Fitters reach the four cable plugs of a robot's wrist motors through an opening under the forearm, 94 mm wide and 116 mm long with 10 mm corners. A removable cover is wanted for it, 300 a year, to keep out dust and splashes from below, with liquid gasket in the joint. Round the opening the forearm is milled flat over 115 × 137 mm with 12.5 mm corners, about 2 mm deep, and has six M3 threads: counted from the centre (across, along), they are at (±52, 0) and (±52, ±58) mm. The cover hangs on a moving arm that passes close over workpieces.

Because the arm passes low over the work, the cover should lie in the milled recess and not hang below it. A flat plate 2 mm thick stays within 1 mm of the surface round it, and only its button-head screws stand out further.

It is 114 × 136 mm with 12 mm corners, which leaves 0.5 mm to the recess all round. The land round the opening is then 10 mm wide on every side, enough for a bead of gasket and for the screws. The 3.4 mm holes run down the middle of the two long lands, 58 mm apart, and leave 57 − 52 − 1.7 = 3.3 mm to the edge; at the four corner holes the rounding takes that down to 3.0 mm.

Aluminium 5052-H32 keeps the moving mass low and doesn't rust if the paint is scratched. The plate is laser cut, tumbled and painted.

The part in CadQuery (millimetres):

```python
"""Plug cover. The four plugs of the wrist's motors stand in the opening behind it"""

import cadquery as cq


def corners(wide, high):
    return tuple((u * wide / 2, v * high / 2) for u, v in ((1, 1), (-1, 1), (-1, -1), (1, -1)))


M3_CLEAR = 3.4
PLUG_COVER = (114, 136, 2)
PLUG_COVER_BOLTS = corners(104, 116) + ((52, 0), (-52, 0))
PLUG_COVER_CORNER = 12

result = (
    cq.Workplane("XY")
    .box(*PLUG_COVER, centered=(True, True, False))
    .edges("|Z")
    .fillet(PLUG_COVER_CORNER)
    .faces(">Z")
    .workplane(origin=(0, 0, 0))
    .pushPoints(PLUG_COVER_BOLTS)
    .hole(M3_CLEAR)
)
```
